A hollow steel column, 355 mm in diameter with a 6 mm wall, stands on a robot's turntable and carries pallets. Design the ring at its foot. The datum is the turntable's axis and the top of a 4 mm guard disc on which the ring rests.

- Under the disc lies the turning gear ring: its bore is 340.2 mm, with twelve M8 threads on a 390 mm circle. The disc's own hole is 340.6 mm.
- Inside that bore is a fixed ring, its top 9 mm below the datum. Its screw heads stand on a 290 mm circle, 13 mm across, and reach 1 mm below the datum.
- A camera looks up through the middle.

The column brings 9.6 kN down and, under braking, 1.5 kNm of tilt. It must stand square and central although it is welded. Dry hall, 300 a year.

Welding will warp this ring, so what locates the column is machined afterwards. The blank is laser cut from thick S235 plate and welded to the tube. Sole, spigot and screw holes then follow in one set-up.

- The flange is 460 mm across and 8 mm thick, with twelve 9 mm holes on the 390 mm circle. The tilt pulls the worst screw with 4 x 1,500 / (12 x 0.39) = 1.3 kN, less its share of the weight, which is light work for an M8.
- The spigot is 340.1 mm in diameter, 0.1 mm smaller than the gear's bore. It is 7 mm deep: 4 mm pass the disc, 3 mm centre the column, and 2 mm remain above the fixed ring.
- The 306 mm opening passes the fixed screw heads with 1.5 mm to spare and leaves the camera's view free.
- Six 6.6 mm holes inside the tube clamp the column on the mill.

CAD program (build123d, mm):

```python
"""Column foot. Its sole is milled after welding, round a spigot that centres it in the ring gear."""

from math import atan2, cos, degrees, radians, sin, tan
from build123d import *

PILOT_PLAY = 0.1
RACE_D = 340
RACE_GAP = 0.1
COLLAR_D = 460
FOOT_T = 8
FOOT_HOLE, FOOT_SPIGOT, FOOT_CLAMPS = 306, 7, 323
FOOT_CIRCLE = 390
COLUMN_SCREWS = 12
PLATE_L = 1500
CLEAR = {3: 3.4, 4: 4.5, 5: 5.5, 6: 6.6, 8: 9, 10: 11}  # ISO 273 clearance holes


def polar(radius, angle):
    return radius * cos(radians(angle)), radius * sin(radians(angle))


def circle_of(diameter, count, start=0):
    return [polar(diameter / 2, start + 360 * k / count) for k in range(count)]


def bends_of(corners, closed=False):
    """For each corner: its point, the ways in and out, its radius, and how far it turns left in degrees."""
    points, rows = [Vector(c[0], c[1]) for c in corners], []
    for k, point in enumerate(points):
        before, after = point - points[k - 1], points[(k + 1) % len(points)] - point
        if not closed:
            before, after = (after if k == 0 else before), (before if k == len(points) - 1 else after)
        before, after = before.normalized(), after.normalized()
        rows.append((point, before, after, sum(corners[k][2:]), degrees(atan2(before.cross(after).Z, before.dot(after)))))
    return rows


def track(corners, closed=False):
    """Lines and tangent arcs through the corners."""
    spans = []
    for point, before, after, radius, turn in bends_of(corners, closed):
        half = radians(abs(turn) / 2)
        reach = radius * tan(half)
        crown = point + (after - before).normalized() * (radius / cos(half) - radius) if reach > 1e-6 else None
        spans.append((point - before * reach, crown, point + after * reach))
    parts = []
    for k, (start, crown, end) in enumerate(spans):
        if (k or closed) and (start - spans[k - 1][2]).length > 1e-6:
            parts.append(Edge.make_line(spans[k - 1][2], start))
        if crown is not None:
            parts.append(Edge.make_three_point_arc(start, crown, end))
    return Wire(parts)


def figure(corners, plane=Plane.XY):
    """A sketch of the closed outline."""
    if sum(row[4] for row in bends_of(corners, True)) < 0:
        corners = corners[::-1]
    with BuildSketch(plane) as sketch:
        add(Face(track(corners, True)))
    return sketch.sketch


def dots(points, diameter, plane=Plane.XY):
    """A sketch of like circles."""
    with BuildSketch(plane) as sketch:
        with Locations(*points):
            Circle(diameter / 2)
    return sketch.sketch


def cut(sketch, depth=None):
    """Takes the sketch out of the piece being built: so deep behind its plane, or right through."""
    extrude(sketch, -depth if depth else PLATE_L, both=not depth, mode=Mode.SUBTRACT)


def lead_in(builder, diameter, toward=Axis.Z):
    """Chamfers the round edges of that diameter which lie farthest that way: here the end of the spigot."""
    chamfer(builder.edges().filter_by(GeomType.CIRCLE).filter_by(lambda e: abs(2 * e.radius - diameter) < 0.01).group_by(toward)[-1], 0.5)


def turned(profile):
    """Adds a body of revolution about Z from corners (radius, z)."""
    revolve(figure(profile, Plane.XZ), Axis.Z)


FOOT_PILOT = RACE_D + 2 * RACE_GAP - PILOT_PLAY

with BuildPart() as foot:
    turned([(0, -FOOT_SPIGOT), (FOOT_PILOT / 2, -FOOT_SPIGOT), (FOOT_PILOT / 2, 0), (COLLAR_D / 2, 0), (COLLAR_D / 2, FOOT_T), (0, FOOT_T)])
    lead_in(foot, FOOT_PILOT, -Axis.Z)
    cut(dots([(0, 0)], FOOT_HOLE))
    cut(dots(circle_of(FOOT_CIRCLE, COLUMN_SCREWS), CLEAR[8]))
    cut(dots(circle_of(FOOT_CLAMPS, 6), CLEAR[6]))  # they hold it on the mill

result = foot.part
```
